Two of these couple a long drive tube to its neighbours inside a robot forearm, one at each end: 1,200 a year.

Distances run from the sleeve's open mouth.

- Both mating shafts: 72 external involute splines, module 1, 20°, 74 mm over the tips.
- Rear shaft: reaches 38 mm in, with teeth on its last 20. This joint is permanent.
- Front shaft: enters 18 mm, and slides as parts warm up. It is joined blind, when the wrist is offered up.
- Tube: 75 mm outside, joined permanently to the far end.
- The front sleeve passes through, and can rest in, a web with an 84 mm hole.

Peak torque is 146 N·m, reversing, at 1,215 rpm. The front splines are greased; no other lubricant reaches them.

Internal splines this fine are quickest to broach, and a broach wants a clear way through. The tube's socket is therefore bored to 75.1 mm, just over the splines' 74.2 mm root circle, and the tool passes from end to end.

The blank is turned from 42CrMo4, 82 mm outside and 56 long. That leaves 1 mm all round in the web and a wall of 3.4 mm over the socket. The first 40 mm hold the splines, enough for the 38 mm shaft; the last 16 hold the tube, whose end meets the step.

At the front about 15 mm of tooth bears. The force is 146,000 / 36 = 4,060 N on 72 × 1.6 × 15 = 1,730 mm², or 2.3 MPa, low enough to slide on grease.

The mouth opens to 76 mm in a 45° funnel, which finds the shaft in the blind joint. Using the same sleeve behind saves a second broach.

The model, in CadQuery:

```python
"""J4 spline sleeve."""

import math
import cadquery as cq


def steps(count):
    return [k * 360 / count for k in range(count)]


def on_circle(radius, angle):
    return radius * math.cos(math.radians(angle)), radius * math.sin(math.radians(angle))


SPLINE_TOP_PLAY = 0.1
SPLINE_MINOR = 0.6
SHAFT_SPLINE = {4: (72, 1), 5: (52, 1), 6: (20, 1)}  # teeth, module
SHAFT = {4: (75, 70), 5: (55, 50), 6: (30, 25)}  # outside, bore
SLEEVE = {4: (82, 76), 5: (60, 54.6), 6: (35, 25)}  # outside, and the mouth of its funnel
SLEEVE_SPLINES, SLEEVE_SOCKET, SLEEVE_PLAY = 40, 16, 0.1


def hub_flanks(teeth, module):
    """Three points on each flank of a splined bore, all the way round."""
    radius = teeth * module / 2
    tip = radius + module
    pressure = math.radians(20)

    def involute(a):
        return math.tan(a) - a

    def half(r):
        return math.degrees(math.pi / 2 / teeth + involute(pressure) - involute(math.acos(radius * math.cos(pressure) / r)))

    radii = (radius - SPLINE_MINOR, radius, tip + SPLINE_TOP_PLAY)
    return [
        [on_circle(r, angle + side * half(r)) for r in radii[::-side]]
        for angle in steps(teeth)
        for side in (-1, 1)
    ]


def splined_bore(form, start, end):
    flanks = hub_flanks(*form)
    bore = cq.Workplane("XY", origin=(0, 0, start)).moveTo(*flanks[0][0])
    for k, (first, middle, last) in enumerate(flanks):
        if k:
            bore = bore.lineTo(*first)
        bore = bore.threePointArc(middle, last)
    return bore.close().extrude(end - start)


def sleeve_profile(axis):
    """Its mouth is on z = 0."""
    outside, mouth = SLEEVE[axis]
    teeth, module = SHAFT_SPLINE[axis]
    minor = teeth * module / 2 - SPLINE_MINOR
    socket = (SHAFT[axis][0] + SLEEVE_PLAY) / 2
    end = SLEEVE_SPLINES + SLEEVE_SOCKET
    return [
        (minor, mouth / 2 - minor),
        (mouth / 2, 0),
        (outside / 2 - 1, 0),
        (outside / 2, 1),
        (outside / 2, end),
        (socket + 0.5, end),
        (socket, end - 0.5),
        (socket, SLEEVE_SPLINES),
        (minor, SLEEVE_SPLINES),
    ]


axis = 4

sleeve = (
    cq.Workplane("XZ")
    .polyline(sleeve_profile(axis))
    .close()
    .revolve(360, (0, 0, 0), (0, 1, 0))
    .cut(splined_bore(SHAFT_SPLINE[axis], -1, SLEEVE_SPLINES + 1))
)

result = sleeve
```
